Three fins under an inflatable boat keep it on course; that makes 300 a year. Users fit and remove them by hand.

Each slides from astern into a track glued to the hull. Measure from the track's base and from its slot's aft end; the glued flange runs 15 further aft. The track is 15 high. Its T-slot is 190.3 long, with a head 16.5 wide and a neck 4.9 wide. The head's floor lies at height 3.95 at the sides and 3.65 in the middle, its roof at 7.25 at the sides and 7.55 at the neck. An M4 screw crosses the track 25 from the aft end at height 11.

The drive can push the stern sideways with 135 N, so allow 45 N on each fin, at its tip as the worst case. The boat also gets set down on its fins on beaches and docks. Keep the tip within 200 of the track's base. Weed should slide off. Water is fresh or salt.

Three hundred identical blades a year, thin and fair, suit a mould. Glass-filled nylon gives the stiffness. The mould parts on the blade's middle plane, so both faces release freely, and the foot's arms and ends are tapered for draft.

The blade is 150 deep and ends 166 from the track's base. Its chord falls from 170 at the root to 40 at the tip, and the leading edge sweeps back 163, so weed slides down and off. Thickness runs from 4.2 to 2.4. With 45 N at the tip, the root sees 6.75 N m on about 250 mm³, or 27 MPa.

The T-foot is 190 long and 16 wide, with 0.25 play on each face, so fine sand does not jam it. Coarser grains can wedge, so rinse foot and slot before the fin goes in. A 4.5 cross hole takes the M4 screw that keeps the fin from sliding out.

CAD program (CadQuery, mm):

```python
"""Fin. x runs across, y forward from a point 105 ahead of the slot's aft end, z down from the track's base to the tip."""

import cadquery as cq

FIN_DEPTH = 150
FIN_T = 4.4
TRACK_L = 210
TRACK_H = 15
FIN_SCREW = (-80, 11)


def fin_foot(play):
    """The T that slides in the track; its arms taper, for the mould."""
    half = [(8 + play, 4.2 - play), (8 + play, 7 + play), (FIN_T / 2 + play, 7.3 + play), (FIN_T / 2 + play, TRACK_H + 2)]
    return [(0, 3.9 - play), *half, *[(-x, z) for x, z in reversed(half)]]


def foil(y, z, chord, thick):
    """A section with a round nose toward +y and a land at its tail."""
    points = [(0.4, -chord / 2), (0.36 * thick, -0.2 * chord), (thick / 2, 0.15 * chord), (0.3 * thick, 0.43 * chord), (0, chord / 2),
              (-0.3 * thick, 0.43 * chord), (-thick / 2, 0.15 * chord), (-0.36 * thick, -0.2 * chord), (-0.4, -chord / 2)]
    # the same knots at every station, so that a loft through such curves is fair
    knots = [k / (len(points) - 1) for k in range(len(points))]
    return cq.Workplane("XY", origin=(0, y, z)).spline(points, parameters=knots).close().val()


rows = [(0, -10, 170, FIN_T - 0.2), (0.3, -14, 134, 4), (0.6, -38, 106, 3.6), (0.85, -72, 80, 3), (1, -108, 40, 2.4)]  # share of the depth, y, chord, thickness
sections = [foil(y, TRACK_H + 1 + share * FIN_DEPTH, chord, thick) for share, y, chord, thick in rows]

foot = cq.Workplane("XZ", origin=(0, -TRACK_L / 2, 0)).polyline(fin_foot(0)).close().extrude(20 - TRACK_L)

# draft on both ends of the foot
aft, fore = -TRACK_L / 2, TRACK_L / 2 - 20
ends = (
    cq.Workplane("XY")
    .polyline([(0, aft), (10, aft + 0.3), (10, fore - 0.3), (0, fore), (-10, fore - 0.3), (-10, aft + 0.3)])
    .close()
    .extrude(2 * TRACK_H)
)

screw = cq.Workplane("YZ").moveTo(*FIN_SCREW).circle(2.25).extrude(15, both=True)

fin = foot.intersect(ends).union(cq.Workplane(obj=cq.Solid.makeLoft(sections))).cut(screw)

result = fin
```
